Needed: the upper half of a small gearbox in a robot vacuum, which also supports its circuit board. Datum: main shaft's axis at the floor, x back, y right, z up.

- Closes at z 33 over gears (x -11 to 17.6, y -11.5 to 20) and motor (x -26.4 to 1.2, y 3 to 26). Bosses, 4.4 mm, rise to z 34 at (-14.6, -3) and (11.5, 23.6) for 2.2 mm screws.
- Motor axis y 14.5, z 33; top flat z 40.55; nose 6.15, tail 10 mm; tags at x -22.5 rise to z 43. The worm on its shaft, 6 mm across, runs from x 2.4 to 12.9 and reaches z 36.
- Main shaft: 2 mm, z 27 to 33; keep 0.8 mm above its gear.
- Second shaft at (8.62, 6): 3 mm, z 35 to 38.1.
- An idler turns about (8.62, -6): bore 4.6 mm, z 38.1 to 42.8.
- Board underside z 45.6, 2.2 mm screws at (-5.5, -15.2) and (-4, 29.7); 25 N down at (-0.2, ±15.2); switch at (4, 0).
- 200,000 yearly.

Everything above the gears needs a fixed height, so the cover's bosses and posts are moulded with it in ABS, all along the mould's opening direction. The roof over the gears is low, and a hump covers the motor. Half-round seats locate its nose and tail with 0.1 mm of play, the hump's ceiling at z 40.55 clamps its top flat, and a window lets the tags out.

The main shaft's 2.15 mm bearing starts at z 27.8, which keeps the 0.8 mm free and guides 5.2 mm of shaft. The second shaft passes through a 3.12 mm bore. The idler runs on a 4.4 mm post that ends at z 43, so a washer on top leaves it 0.3 mm of end play above its seat at z 38.

Two posts take the board's screws, and a third backs it next to the switch. Ribs stand under both load points. The left one is outboard of the wall: 25 x 3.7/(1.2 x 4.8²/6) = 20 MPa, half of what ABS yields at. If the whole load falls on that side the stress doubles, which needs a test.

CAD program (build123d, mm):

```python
"""Gearbox cover. The upper half: it clamps the motor and carries the idler's post and the board's.
The origin is 57 mm behind the brief's datum: the main shaft stands at x = -57. y and z are the same."""

import math
from build123d import *

WALL = 1.2
RIB = 0.9
DRAFT = 0.7
FINE_DRAFT = 0.55
GATE_ROOM = 0.8  # free height above the main gear; a gate's vestige may take up to 0.5 of it
LEAD_IN, BLEND, RIB_BLEND = 0.3, WALL / 2, WALL / 4
ADD, CUT = Mode.ADD, Mode.SUBTRACT
SMALL_PILOT, SMALL_CLEAR, SMALL_BOSS = 1.75, 2.5, 4.4
LEG_X = -57.2
LEG_Y = 15.2
BELT_Z = 41.2
MOTOR_D = 20.1
MOTOR_FLAT = 15.1
MOTOR_L = 25
MOTOR_NOSE = (6.15, 1.7)
MOTOR_TAIL = (10, 2.3)
RUN_D = 2.15
JOURNAL_D = 3
RUN_PLAY = 0.12
MODULE = 0.5
WORM_TEETH = 24
PINION_TEETH = 12
MAIN_TEETH = 30
PULLEY_TEETH = 24
TURRET_X = -57
SPLIT_Z = 33
ROOF_Z = 36.6
SHAFT_L = 23
MAIN_SHAFT_Z = 10
MAIN_TOP = 27
WHEEL_TOP = 35
PULLEY_Z = 38.1
WORM_D = 5
PULLEY_Y = MODULE * PULLEY_TEETH / 2
PULLEY_X = TURRET_X + math.sqrt((MODULE * (PINION_TEETH + MAIN_TEETH) / 2) ** 2 - PULLEY_Y**2)
MOTOR_X, MOTOR_Y = TURRET_X, PULLEY_Y + (MODULE * WORM_TEETH + WORM_D) / 2
GEARBOX_SCREWS = [(-71.6, -3), (-45.5, 23.6)]
IDLER_TOP = BELT_Z + 1.8
BOARD_Z = 45.6
BOARD_SCREWS = [(-62.5, -15.2), (-61, 29.7)]


def lean(height, angle=DRAFT):
    return height * math.tan(math.radians(angle))


def pad(x0, x1, y0, y1, corner=0):
    """A rectangular outline."""
    with BuildSketch() as outline:
        with Locations(((x0 + x1) / 2, (y0 + y1) / 2)):
            RectangleRounded(x1 - x0, y1 - y0, corner) if corner else Rectangle(x1 - x0, y1 - y0)
    return outline.sketch


def figure(*points):
    with BuildSketch() as outline:
        Polygon(*points, align=None)
    return outline.sketch


def link(a, b, width):
    """A round-ended strap from a to b."""
    with BuildSketch() as outline:
        with Locations(((a[0] + b[0]) / 2, (a[1] + b[1]) / 2)):
            SlotCenterToCenter(math.dist(a, b), width, rotation=math.degrees(math.atan2(b[1] - a[1], b[0] - a[0])))
    return outline.sketch


def prism(outline, z0, z1, angle=DRAFT, mode=ADD, blend=0):
    """The outline at z0, extruded to z1 with draft: it narrows on the way, or widens if the angle is negative. Its far edges may be blended."""
    with BuildPart() as feature:
        extrude(Pos(0, 0, z0) * outline, z1 - z0, dir=(0, 0, 1))
        if angle:
            draft([f for f in feature.faces() if abs(f.normal_at().Z) < 0.5], Plane((0, 0, z0), z_dir=(0, 0, z1 - z0)), angle)
        if blend:
            fillet(feature.edges().group_by(Axis.Z)[-1 if z1 > z0 else 0], blend)
    add(feature.part, mode=mode)


def post(d, z0, z1, angle=DRAFT, mode=ADD):
    """A round boss or core, d across at z0, with draft toward z1."""
    turned((0, z0), (d / 2, z0), (d / 2 - lean(abs(z1 - z0), angle), z1), (0, z1), mode=mode)


def turned(*points, mode=ADD):
    """A section of (radius, z) points, revolved about z."""
    with BuildPart() as feature:
        revolve(Plane.XZ * figure(*points), Axis.Z)
    add(feature.part, mode=mode)


def hole(d, z0, z1, lead_in=LEAD_IN):
    """A cored hole from its chamfered mouth at z0 to z1."""
    mouth = [(d / 2 + lead_in, z0), (d / 2, z0 + math.copysign(lead_in, z1 - z0))] if lead_in else [(d / 2, z0)]
    turned((0, z0), *mouth, (d / 2, z1), (0, z1), mode=CUT)


def pilot(d, z0, z1):
    """A tapping screw's pilot hole, with a lead-in and a drafted core pin."""
    way = math.copysign(LEAD_IN, z1 - z0)
    turned((0, z0), (d / 2 + LEAD_IN, z0), (d / 2, z0 + way), (d / 2 - lean(abs(z1 - z0), FINE_DRAFT), z1), (0, z1), mode=CUT)


def rod(d, length, axis, mode=CUT):
    """A level cylinder along "x" or "y", centred on the present location."""
    Cylinder(d / 2, length, rotation=(0, 90, 0) if axis == "x" else (90, 0, 0), mode=mode)


def edges_at(z):
    return edges().filter_by(Plane.XY).filter_by_position(Axis.Z, z - 0.01, z + 0.01)


def blend_feet(z, radius=BLEND, where=lambda at: True):
    """Rounds the inside corners in which walls, ribs and bosses meet a level face at height z."""
    fillet([edge for edge in edges_at(z) if where(edge @ 0.5) and edge.is_interior], radius)


def gearbox_outline(grow=0.0):
    """The gear chamber and the motor bay beside it, at the split."""
    front, back, left, right = TURRET_X - 11 - grow, PULLEY_X + 9 + grow, -11.5 - grow, MOTOR_Y + 5.5 + grow
    tail, nose = MOTOR_X - MOTOR_L - WALL - 0.15 - grow, MOTOR_X + WALL + grow
    near, far = MOTOR_Y - MOTOR_D / 2 - WALL - 0.2 - grow, MOTOR_Y + MOTOR_D / 2 + WALL + 0.2 + grow
    with BuildSketch() as outline:
        Polygon((front, left), (back, left), (back, right), (nose, right), (nose, far), (tail, far), (tail, near), (front, near), align=None)
        fillet([v for v in outline.vertices() if v.Y < 0 or v.X > PULLEY_X], 4.5 + grow)
    return outline.sketch


top, hump = ROOF_Z + WALL, SPLIT_Z + MOTOR_FLAT / 2
bay = lambda grow: pad(MOTOR_X - MOTOR_L - WALL - 0.15 - grow, MOTOR_X + WALL + grow, MOTOR_Y - MOTOR_D / 2 - WALL - 0.2 - grow, MOTOR_Y + MOTOR_D / 2 + WALL + 0.2 + grow)
with BuildPart() as cover:
    prism(gearbox_outline(), SPLIT_Z, top, blend=BLEND)
    prism(bay(0), SPLIT_Z, hump + WALL, blend=BLEND)
    blend_feet(top, RIB_BLEND)
    for x, y in BOARD_SCREWS:
        toward = (x, y - math.copysign(3.8, y))
        prism(link((x, y), toward, 5.5), SPLIT_Z, SPLIT_Z + WALL, 0)
        prism(link((x, y), toward, RIB), top - 0.3, SPLIT_Z + WALL, -DRAFT)
    with Locations(BOARD_SCREWS):
        post(SMALL_BOSS, BOARD_Z, SPLIT_Z + WALL, -DRAFT)
        pilot(SMALL_PILOT, BOARD_Z, SPLIT_Z + WALL)
    # ribs that back the board under its two load points
    prism(link((LEG_X, -LEG_Y - 0.5), (LEG_X, -10.9), WALL), BOARD_Z, SPLIT_Z, -DRAFT)
    prism(link((LEG_X, LEG_Y - 2), (LEG_X, LEG_Y + 2), WALL), BOARD_Z, hump + WALL, -DRAFT)
    with Locations(GEARBOX_SCREWS):
        post(7.8, SPLIT_Z, SPLIT_Z + 1 + WALL, 0)
        hole(SMALL_BOSS + 0.15, SPLIT_Z, SPLIT_Z + 1)
        hole(SMALL_CLEAR, SPLIT_Z + 1, top, 0)
    prism(gearbox_outline(-WALL), SPLIT_Z, ROOF_Z, mode=CUT, blend=BLEND)
    with BuildPart(mode=CUT):
        prism(bay(-WALL), SPLIT_Z, hump)
        fillet(edges() - edges_at(SPLIT_Z) - edges_at(hump).sort_by(Axis.X)[:1], BLEND)  # the motor's end cap seats in the last corner
    # bulkhead over the motor's nose, notch for its tail, window for its terminals
    prism(pad(MOTOR_X, MOTOR_X + WALL, MOTOR_Y - 5, MOTOR_Y + 6), top - 0.5, SPLIT_Z, FINE_DRAFT)
    with Locations((MOTOR_X + 0.5, MOTOR_Y, SPLIT_Z)):
        rod(MOTOR_NOSE[0] + 0.1, 2, "x")
    with Locations((MOTOR_X - MOTOR_L - 1, MOTOR_Y, SPLIT_Z)):
        rod(MOTOR_TAIL[0] + 0.1, 3, "x")
    prism(pad(MOTOR_X - MOTOR_L + 0.6, MOTOR_X - 13, MOTOR_Y - 7, MOTOR_Y + 7, 2), hump, hump + WALL, 0, CUT)
    # shaft bearings, a post that backs the board under the switch, and the idler's post
    with Locations((TURRET_X, 0)):
        post(4.4, MAIN_TOP + GATE_ROOM, ROOF_Z, -FINE_DRAFT)
        hole(RUN_D, MAIN_TOP + GATE_ROOM, MAIN_SHAFT_Z + SHAFT_L + 0.5)
        post(SMALL_BOSS, BOARD_Z, top, -DRAFT)
        pilot(2.4, BOARD_Z, MAIN_SHAFT_Z + SHAFT_L + 0.5 + WALL)
    with Locations((PULLEY_X, PULLEY_Y), (PULLEY_X, -PULLEY_Y)):
        post(6.4, top, PULLEY_Z - 0.1, 0)
    with Locations((PULLEY_X, PULLEY_Y)):
        post(JOURNAL_D + 2 * WALL, WHEEL_TOP + 0.3, ROOF_Z, 0)
        hole(JOURNAL_D + RUN_PLAY, WHEEL_TOP + 0.3, PULLEY_Z)
    with Locations((PULLEY_X, -PULLEY_Y)):
        post(SMALL_BOSS, IDLER_TOP, top, -FINE_DRAFT)
        pilot(SMALL_PILOT, IDLER_TOP, ROOF_Z)
    for z, radius in ((ROOF_Z, BLEND), (top, RIB_BLEND)):
        blend_feet(z, radius, lambda at: math.dist((at.X, at.Y), (TURRET_X, 0)) < SMALL_BOSS / 2 + 0.2)

result = cover.part
```
